When a robot finger bends at the knuckle, a link makes its next segment curl as well. Ten of them go into each robot, so 600 a year.

The link joins two 1.5 mm pins. Take the one in the palm as the origin. With the finger straight, the other is 37 mm toward the fingertip and 6 mm across, toward the back of the hand. The link must turn freely on both. On its way it passes the knuckle's own pin, 2 mm thick, which lies 3 mm toward the fingertip and 3 mm across. It comes closest when the finger is straight.

Everything happens in a slit 1.4 mm wide along the middle of the finger.

Closing the hand puts about 30 N into the link. Somebody who pushes the straight fingertip back with 10 N puts 150 N of compression into it. It runs dry, under a glove.

The slit asks for a flat part: 1 mm of stainless sheet, with 0.2 mm free on each side. It won't rust in a damp glove.

The holes are 37.5 mm apart and 1.8 mm wide, so the 1.5 mm pins turn without binding even if they sit slightly askew. Round eyes of 3.8 mm leave 1 mm of metal beside each hole.

Between them the bar is only 2 mm wide. That leaves about 0.5 mm to the knuckle's pin; a bar as wide as the eyes would hit it.

Compression decides the thickness. A pinned strip of 2 x 1 mm and this length buckles at about 226 N, against the 150 N of a pushed finger, and the slit's walls support it as well. The plain stress is 150 / 2 = 75 MPa.

Outline and holes are laser-cut, and tumbling rounds the edges that rub in the slit.

The model, in CadQuery:

```python
"""Long finger link, flat on z = 0. The origin is the knuckle's own pin; the palm's pin is at (-3, 3).
x points to the back of the hand, and y to the wrist."""

import math
import cadquery as cq

SEGMENTS = (37, 23, 18)
LINK_PIN = (3, 3)  # a link's pin from its joint: across the finger, and toward the wrist
SMALL_PIN = 1.5
PIN_PLAY = 0.3
FINGER_LINK_T = 1


def bar(a, b, width, thickness):
    """A bar with round ends about a and b, extruded along z."""
    dx, dy = b[0] - a[0], b[1] - a[1]
    return (
        cq.Workplane("XY")
        .center((a[0] + b[0]) / 2, (a[1] + b[1]) / 2)
        .slot2D(math.hypot(dx, dy) + width, width, math.degrees(math.atan2(dy, dx)))
        .extrude(thickness)
    )


segment = 0

ends = [(-LINK_PIN[0], LINK_PIN[1]), (LINK_PIN[0], LINK_PIN[1] - SEGMENTS[segment])]
discs = cq.Workplane("XY").pushPoints(ends).circle(3.8 / 2).extrude(FINGER_LINK_T)
link = (
    bar(*ends, 2, FINGER_LINK_T)
    .union(discs)
    .faces(">Z")
    .workplane(origin=(0, 0, 0))
    .pushPoints(ends)
    .hole(SMALL_PIN + PIN_PLAY)
)

result = link
```
